- Closes the plain end of a sealed aquarium lamp against splashes and condensation.
- Datum: the lamp body's end face, measured down from the body's top.
- The body is an aluminium section 34 mm wide and 20 mm high. Its top 6.5 mm is a dry hollow, 23 mm wide, with two screw ports, 27 mm apart and 3.25 mm down, for 2.9 x 13 tapping screws with heads 2.4 mm high. The lamp's top plate lies on the body and runs on 35 mm past the end face, over the cap.
- The 13.5 mm below is the LED room and the end of its polycarbonate cover. Silicone seals these to the cap.
- The cover outgrows the body by 0.23 mm at this end for 20 K of warming. The silicone should strain 10 % at most.
- The lid's slot leaves 9.5 mm beyond the end face, screw heads included, and is 36.6 mm wide.
- 20,000 a year.

The sealant needs a definite thickness, and a cap screwed hard against the end would squeeze it out. The cap therefore has a stand-off, 3 mm high, that bears on the metal at both sides of the hollow. Below it a 3 mm bed of silicone remains, which the cover's growth strains by 0.23 / 3 = 8 %.

The stand-off also shuts the hollow, but for 0.25 mm above and below. It measures 33.5 x 6 mm and is cored out in the middle, so that it does not sink as it cools. The screws pass through it in 3.2 mm holes, outside the sealed room, so their threads need no seal. They reach 7.5 mm into the ports.

The plate matches the body at 34 x 20 mm and is 2.5 mm thick. With stand-off and screw heads the end takes 7.9 mm of the 9.5 mm available.

It is a small ABS moulding that opens straight along the screws' direction, with no side cores.

The model, in FreeCAD:

```python
"""End cap. A plate on a stand-off, which shuts the hollow and sets the sealant's thickness.

The origin lies on the plate's inner face, 3 mm out from the body's end face and 13 mm below the body's top;
y points up and z outward.
"""

import math

import FreeCAD as App
import Part
from FreeCAD import Vector

WALL = 2.5
DRAFT = 1
BODY_W = 34
BODY_H = 20
VOID_H = 6.5
PORT_Y = 13.5
END_BOND = 3
CORD_Z = -13
BOTH = (-1, 1)

CAP_SCREWS = [(s * PORT_Y, -VOID_H / 2 - CORD_Z) for s in BOTH]

stand_off_y = CAP_SCREWS[0][1]


def drafted_block(width, height, radius, depth):
    """A rounded rectangle, centred on the origin, that rises from z = 0 and narrows by DRAFT."""
    inset = depth * math.tan(math.radians(DRAFT))
    x, y = width / 2, height / 2
    cx, cy = x - radius, y - radius

    upright = Part.Face(Part.makePolygon([
        Vector(-cx, -y, 0),
        Vector(-cx, y, 0),
        Vector(-cx, y - inset, depth),
        Vector(-cx, -y + inset, depth),
        Vector(-cx, -y, 0),
    ])).extrude(Vector(2 * cx, 0, 0))
    level = Part.Face(Part.makePolygon([
        Vector(-x, -cy, 0),
        Vector(x, -cy, 0),
        Vector(x - inset, -cy, depth),
        Vector(-x + inset, -cy, depth),
        Vector(-x, -cy, 0),
    ])).extrude(Vector(0, 2 * cy, 0))

    corners = []
    for angle, sx, sy in [(0, 1, 1), (90, -1, 1), (180, -1, -1), (270, 1, -1)]:
        corner = Part.makeCone(radius, radius - inset, depth, Vector(0, 0, 0), Vector(0, 0, 1), 90)
        corner = corner.rotated(Vector(0, 0, 0), Vector(0, 0, 1), angle)
        corners.append(corner.translated(Vector(sx * cx, sy * cy, 0)))

    return upright.fuse(level).multiFuse(corners).removeSplitter()


plate = Part.makeBox(BODY_W, BODY_H, WALL, Vector(-BODY_W / 2, -CORD_Z - BODY_H, 0))
upright_edges = [e for e in plate.Edges if e.BoundBox.ZLength > WALL / 2]
plate = plate.makeFillet(0.5, upright_edges)

stand_off = drafted_block(BODY_W - 0.5, VOID_H - 0.5, 2.5, END_BOND)
stand_off = stand_off.rotated(Vector(0, 0, 0), Vector(1, 0, 0), 180)
stand_off = stand_off.translated(Vector(0, stand_off_y, 0))

recess = drafted_block(2 * PORT_Y - 6, VOID_H - 3, 1, END_BOND)
recess = recess.translated(Vector(0, stand_off_y, -END_BOND))

cap = plate.fuse(stand_off).cut(recess)
for x, y in CAP_SCREWS:
    cap = cap.cut(Part.makeCylinder(1.6, END_BOND + WALL + 2, Vector(x, y, -END_BOND - 1)))

result = cap.removeSplitter()
Part.show(result)
```
